- Upper half of the housing that carries a motor at the end of a drone arm. A lower half meets it on the arm's mid-plane.
- Datum: the motor's axis on that plane; x outward along the arm, mm.
- The arm is a tube of 27 mm outside and 25 mm inside diameter, ending at x = −38. It has a 4 mm hole in its crown at x = −62.
- Motor: 28 mm diameter, 16 × 19 mm M3 pattern, standing upright. Its screws are driven from below through the lower half.
- Motor leads must reach the tube's inside without being exposed.
- Loads: 18 N up at the motor; 50 N sideways in a knock. The housing must not turn on the tube.
- Outdoors, dusty, 0 to 40 °C.
- 12,000 a year.

Glass-filled nylon, PA6-GF30, gives a stiff motor seat, and 12,000 a year carries a mould.

The collar covers 41 mm of tube. Its bore is 0.06 mm under the tube's diameter, and the halves leave a 0.5 mm slit, so four M2.5 screws in outside ears squeeze the tube and not each other. A 3.7 mm peg in the tube's hole stops twisting. The collar's crown is cored to 1.5 mm.

The motor stands in a well about 32 mm wide on a 2 mm floor. Four slots at 45° take both hole spacings, and an 8 mm hole clears the shaft. Three more screws, 120° apart around the well, close the head. Their bosses carry 5 mm spigots that locate the lower half.

A window 18 mm wide in the well's rear wall leads the wires into the tube. The teardrop skin around it all is 1.5 mm thick.

CAD program (build123d, mm):

```python
"""Upper pod shell."""

import functools
import math
from build123d import *

TUBE_D = 27  # stock carbon tube 27 x 25
DRAFT = 1
M3_CLEAR = 3.2
M2_5_CLEAR = 2.8
POD_ROWS = [(-58, 8.5, 15), (-42, 14, 18.5), (-29, 18, 21), (-16, 22.5, 22), (-4, 25.5, 21), (7, 24.5, 18.5),
            (16, 20, 15.5), (23, 14.5, 11.5), (28.5, 8, 6.8), (31.5, 1.5, 1.5)]  # x, half width, half height
POD_WALL = 1.5
COLLAR_D, COLLAR_X = 32, -79
COLLAR_BLEND = 12  # between collar and head
COLLAR_PINCH = 0.06  # the bore closes this much under the tube
COLLAR_SLIT = 0.5  # stays open between the ears, so that their screws squeeze the tube
RELIEF_X, RELIEF_W = (-75, -48), 21  # cores the collar's crown to the wall
TUBE_END_X = -38
PEG_X = -62
PEG_D = 3.7
PEG_L = 2
EAR_X, EAR_Y, EAR_D, EAR_H = (-69, -46), 17.3, 8, 6
HEAD_SCREW_R, HEAD_BOSS_D = 22.5, 8.6
SEAT_Z = 3.1  # screw heads and nuts bear this far from the parting
COUNTERBORE_D, NUT_POCKET_AF = 5, 5.2
SPIGOT_D, SPIGOT_H, SPIGOT_PLAY = 5, 1.2, 0.25  # locate the halves on each other
WELL_D, FLOOR_Z, FLOOR_T = 33, 4.6, 2
SHAFT_HOLE_D, VENT_D, VENT_Y = 8, 5, 11.5
MOTOR_SLOT_R = (8, 11)  # takes the 16 x 19 mm M3 pattern of outrunners with a 22 mm stator
KEY_SLOT_R, KEY_SLOT_W, KEY_FLOOR_HOLE_D = (8, 9.5), 6.2, 6  # the lower floor passes the motor's screws, head and all, and their key
WIRE_WINDOW_X, WIRE_WINDOW_W, WIRE_WINDOW_Z = (-22, -13.5), 18, 12
EDGE = 0.3  # chamfer on the spigots' tips; also taken off the well's radius at its floor
UP = (Align.CENTER, Align.CENTER, Align.MIN)
DOWN = (Align.CENTER, Align.CENTER, Align.MAX)


def polar(radius, angle, start=(0, 0)):
    return (start[0] + radius * math.cos(math.radians(angle)), start[1] + radius * math.sin(math.radians(angle)))


HEAD_SCREWS = [polar(HEAD_SCREW_R, angle) for angle in (0, 120, 240)]
SCREWS_DOWN = [*HEAD_SCREWS, (EAR_X[0], EAR_Y), (EAR_X[0], -EAR_Y)]  # heads in the upper shell
SCREWS_UP = [(EAR_X[1], EAR_Y), (EAR_X[1], -EAR_Y)]  # heads in the lower shell


def faired(rows, count):
    """Rows at even steps on a smooth curve through the given ones, for a loft without bulges."""
    steps = [math.dist(a, b) for a, b in zip(rows, rows[1:])]
    rates = [[(v - u) / h for u, v in zip(a, b)] for a, b, h in zip(rows, rows[1:], steps)]
    slopes = [rates[0], *([(p + q) / 2 for p, q in zip(a, b)] for a, b in zip(rates, rates[1:])), rates[-1]]
    result = []
    for i in range(count):
        s, k = i * sum(steps) / (count - 1), 0
        while k < len(steps) - 1 and s > steps[k]:
            s, k = s - steps[k], k + 1
        t, h = s / steps[k], steps[k]
        result.append([(1 - t) ** 2 * ((1 + 2 * t) * a + t * h * p) + t * t * ((3 - 2 * t) * b + (t - 1) * h * q)
                       for a, b, p, q in zip(rows[k], rows[k + 1], slopes[k], slopes[k + 1])])
    return result


def slope(rows, k, column):
    """Rate of a column along the first one, at row k."""
    a, b = rows[max(k - 1, 0)], rows[min(k + 1, len(rows) - 1)]
    return (b[column] - a[column]) / (b[0] - a[0])


@functools.cache
def pod_head(wall=0):
    """The teardrop above the parting; with a wall, the room inside it."""
    rows, sections = faired(POD_ROWS, 26), []
    for k, (x, w, h) in enumerate(rows):
        lean_w, lean_h = math.atan(slope(rows, k, 1)), math.atan(slope(rows, k, 2))
        x, w, h = x + wall * math.sin((lean_w + lean_h) / 2), w - wall * math.cos(lean_w), h - wall * math.cos(lean_h)
        if min(w, h) > 1:
            arch = Edge.make_spline([(x, w * math.cos(t), h * math.sin(t)) for t in (i * math.pi / 12 for i in range(13))], parameters=list(range(13)))
            sections.append(Wire([arch, Edge.make_line(arch @ 1, arch @ 0)]))
    return Solid.make_loft(sections)


@functools.cache
def pod_skin():
    head = pod_head()
    with BuildPart() as skin:
        with BuildSketch(Plane.YZ.offset(COLLAR_X)):
            Circle(COLLAR_D / 2)
        extrude(amount=WIRE_WINDOW_X[0] - COLLAR_X)
        split(bisect_by=Plane.XY)
        add(head)
        fillet(skin.edges().filter_by(GeomType.BSPLINE).filter_by(lambda edge: (edge @ 0.5).Z > TUBE_D / 2), COLLAR_BLEND)
        split(bisect_by=Plane((COLLAR_X, 0, 0), z_dir=(1, 0, -math.tan(math.radians(DRAFT)))))
        with BuildSketch():
            with Locations([(x, y) for x in EAR_X for y in (EAR_Y, -EAR_Y)]):
                Circle(EAR_D / 2)
        extrude(amount=EAR_H, taper=DRAFT)
    return skin.part


def pod_slit():
    with BuildPart() as slit:
        with BuildSketch():
            with Locations(((COLLAR_X - 5 + TUBE_END_X) / 2, 0)):
                Rectangle(TUBE_END_X + 5 - COLLAR_X, 2 * (EAR_Y + EAR_D))
        extrude(amount=COLLAR_SLIT / 2, taper=10 * DRAFT)
    return slit.part


def pod_relief():
    with BuildPart() as relief:
        with BuildSketch():
            with Locations((sum(RELIEF_X) / 2, 0)):
                RectangleRounded(RELIEF_X[1] - RELIEF_X[0], RELIEF_W, 2)
        extrude(amount=COLLAR_D / 2, taper=3 * DRAFT)
        with BuildSketch(Plane.YZ):
            Circle(COLLAR_D / 2 - POD_WALL)
        extrude(amount=COLLAR_X, mode=Mode.INTERSECT)
    return relief.part


@functools.cache
def pod_room(upper):
    """What the core forms: the hollow head, the tube's seat and the wire window."""
    head, slit, relief = pod_head(POD_WALL), pod_slit(), pod_relief()
    with BuildPart() as room:
        with BuildSketch(Plane.YZ.offset(COLLAR_X - 5)):
            Circle((TUBE_D - COLLAR_PINCH) / 2)
        extrude(amount=TUBE_END_X + 6 - COLLAR_X)
        split(bisect_by=Plane.XY)
        add([head, slit, relief])
        with BuildSketch(Plane.XY.offset(FLOOR_Z - FLOOR_T)):  # cup round the well
            Circle(WELL_D / 2 + POD_WALL - EDGE)
        extrude(amount=COLLAR_D, taper=-DRAFT, mode=Mode.SUBTRACT)
        with BuildSketch():
            with Locations(HEAD_SCREWS):
                Circle(HEAD_BOSS_D / 2)
            with PolarLocations(HEAD_SCREW_R - HEAD_BOSS_D / 2, len(HEAD_SCREWS)):  # ties each boss to the cup
                Rectangle(HEAD_BOSS_D / 2, 0.7 * HEAD_BOSS_D)
        extrude(amount=COLLAR_D, taper=-DRAFT, mode=Mode.SUBTRACT)
        with BuildSketch(Plane.XY.offset(TUBE_D / 2 - PEG_L)):
            with Locations((PEG_X, 0)):
                Circle(PEG_D / 2)
        extrude(amount=2 * PEG_L, taper=-DRAFT, mode=Mode.SUBTRACT)
        with BuildSketch():
            with Locations((sum(WIRE_WINDOW_X) / 2, 0)):
                RectangleRounded(WIRE_WINDOW_X[1] - WIRE_WINDOW_X[0], WIRE_WINDOW_W, 1)
        extrude(amount=WIRE_WINDOW_Z, taper=3 * DRAFT)
        if not upper:
            with Locations(HEAD_SCREWS):
                Cylinder((SPIGOT_D + SPIGOT_PLAY) / 2, SPIGOT_H + 0.2, align=UP)
    return room.part


@functools.cache
def pod_pockets(upper):
    """What the cavity forms: the motor well with its holes, counterbores and nut pockets."""
    heads, nuts = (SCREWS_DOWN, SCREWS_UP) if upper else (SCREWS_UP, SCREWS_DOWN)
    middle_d, slot_r, slot_w = (SHAFT_HOLE_D, MOTOR_SLOT_R, M3_CLEAR) if upper else (KEY_FLOOR_HOLE_D, KEY_SLOT_R, KEY_SLOT_W)
    with BuildPart() as pockets:
        with BuildSketch(Plane.XY.offset(FLOOR_Z)):
            Circle(WELL_D / 2 - EDGE)
        extrude(amount=COLLAR_D - FLOOR_Z, taper=-DRAFT)
        fillet(pockets.edges().sort_by(Axis.Z)[0], 1)
        with BuildSketch(Plane.XY.offset(FLOOR_Z - FLOOR_T - 1)):
            Circle(middle_d / 2)
            with GridLocations(0, 2 * VENT_Y, 1, 2):
                Circle(VENT_D / 2)
            with PolarLocations(sum(slot_r) / 2, 4, start_angle=45):
                SlotCenterToCenter(slot_r[1] - slot_r[0], slot_w)
        extrude(amount=FLOOR_T + 2, taper=-DRAFT)
        with BuildSketch(Plane.XY.offset(SEAT_Z)):
            with Locations(heads):
                Circle(COUNTERBORE_D / 2)
            for x, y in nuts:  # a flat faces the nearest wall
                with Locations((x, y)):
                    RegularPolygon(NUT_POCKET_AF / 2, 6, major_radius=False, rotation=nut_angle(x, y))
        extrude(amount=COLLAR_D - SEAT_Z, taper=-0.6 * DRAFT)
        with Locations([(x, y, -2 * SPIGOT_H) for x, y in heads + nuts]):
            Cylinder(M2_5_CLEAR / 2, SEAT_Z + 3 * SPIGOT_H, align=UP)
    return pockets.part


def nut_angle(x, y):
    return 30 if (x, y) in HEAD_SCREWS else 0


def pod_spigots():
    with BuildPart() as spigots:
        with Locations(HEAD_SCREWS):
            Cylinder(SPIGOT_D / 2, SPIGOT_H, align=DOWN)
        chamfer(spigots.edges().group_by(Axis.Z)[0], EDGE)
    return spigots.part


upper = True

skin, room, pockets, spigots = pod_skin(), pod_room(upper), pod_pockets(upper), pod_spigots()
with BuildPart() as shell:
    add(skin)
    add(room, mode=Mode.SUBTRACT)
    if upper:
        add(spigots)
    add(pockets, mode=Mode.SUBTRACT)

result = shell.part
```
